Wanted: the wheel that moves 150 m³/h through a dehumidifier, drawing air in along its axis from the motor's side and throwing it outward into a scroll.

Datum is the shoulder on the motor's shaft, ahead meaning away from the motor. From there the shaft is 6 mm thick for 13.5 mm, with a flat 2.3 mm from its axis; an M4 thread for a nut and washer follows. The motor's 24 mm neck ends 8 mm behind the shoulder, and its body, within 45 mm of the axis, 15 mm behind. The inlet plate's near face lies 21.5 mm behind, with a 128 mm opening. The scroll comes closest at 84.2 mm from the axis, and a wall closes it 42 mm ahead.

It turns at 1,400 rpm, clockwise seen from the nut, in air up to about 50 °C. Keep 3 mm clear all round. 100,000 a year.

At only 1,400 rpm a drum with many short, forward-curved blades moves the most air for its size. I give it 37, from 130 to 154 mm across, so the 128 mm inlet opens inside them. The tips lead clockwise, with the rotation.

A ring 160 mm across ties the blades at the inlet end. It clears the scroll by 4.2 mm and the plate by 3.5 mm. The ring lies wholly outside the 152 mm disc at the other end, so the mould opens straight, without slides. For the same draw the blades taper from 2.1 mm at the disc to 1.0 mm at the ring.

The disc is dished back to the hub, which brings the nut inside the drum. The hub is 14 mm long, half a millimetre more than the shaft's seat, so the nut clamps it against the shoulder; the flat drives it.

The material is PP with 30 % glass, for stiffness: each blade weighs about 1.1 g and pulls outward with 1.7 N. Each wheel is balanced.

CAD program (FreeCAD, mm):

```python
"""Fan wheel. Its axis is z, with +z ahead; the datum, the shoulder on the motor's shaft, lies at z = 44."""

import math

import FreeCAD as App
import Part
from FreeCAD import Vector

WALL, THIN, LEAST = 2.5, 2, 0.6
WHEEL_X, WHEEL_R, BLADE_R, BLADES, HUB_X, SHAFT_D, SHAFT_FLAT = (26, 78), 77, 65, 37, (44, 58), 6, 2.3
Z = Vector(0, 0, 1)


def turned(points):
    """A profile of (radius, z) corners, revolved about z."""
    corners = [Vector(x, 0, z) for x, z in points]
    return Part.Face(Part.makePolygon(corners + corners[:1])).revolve(Vector(0, 0, 0), Z, 360)


(ring, disc), (shoulder, nut), r = WHEEL_X, HUB_X, WHEEL_R

# The blade's root is drawn at the origin, with the centre of its arc on -x
root, tip, bend = Vector(BLADE_R + 1, 0, 0), Vector(r + 1, -6, 0), 12  # the tips lead clockwise, the way the scroll widens
chord = tip - root
half_angle = math.degrees(math.asin(chord.Length / 2 / bend))
height = disc - 1 - ring
thick = 1.05  # half the thickness at the disc
thin = thick - height * math.tan(math.radians(LEAST))  # and at the ring
corners = [
    Vector(-thin, 0, ring),
    Vector(thin, 0, ring),
    Vector(thick, 0, disc - 1),
    Vector(-thick, 0, disc - 1),
]
section = Part.Face(Part.makePolygon(corners + corners[:1]))
blade = section.revolve(Vector(-bend, 0, 0), Z, -2 * half_angle)
blade = blade.fuse(Part.makeCone(thin, thick, height, Vector(0, 0, ring), Z, 180))  # round leading edge
turn = math.degrees(math.atan2(chord.y, chord.x)) + 90 + half_angle
blade.Placement = App.Placement(root, App.Rotation(Z, turn))
blade = blade.common(
    turned([(0, ring), (r + 3, ring), (r + 3, ring + 3), (r, ring + 3), (r - 0.8, disc - THIN), (r - 0.8, disc), (0, disc)])
)
blades = [blade.rotated(Vector(0, 0, 0), Z, i * 360 / BLADES) for i in range(BLADES)]

rim = turned([(r, ring), (r + 3, ring), (r + 3, ring + 3), (r, ring + 3)])
hub = turned([(0, shoulder), (5.8, shoulder), (6, nut - WALL), (13, nut - WALL), (50.5, disc - THIN), (r - 0.8, disc - THIN), (r - 0.8, disc), (50, disc), (12.5, nut), (0, nut)])

flat = Part.makeBox(5 - (SHAFT_FLAT + 0.1), 10, nut - shoulder, Vector(SHAFT_FLAT + 0.1, -5, shoulder))
shaft = Part.makeCylinder((SHAFT_D + 0.15) / 2, nut - shoulder, Vector(0, 0, shoulder)).cut(flat)

result = hub.multiFuse([rim] + blades).cut(shaft).removeSplitter()
Part.show(result)
```
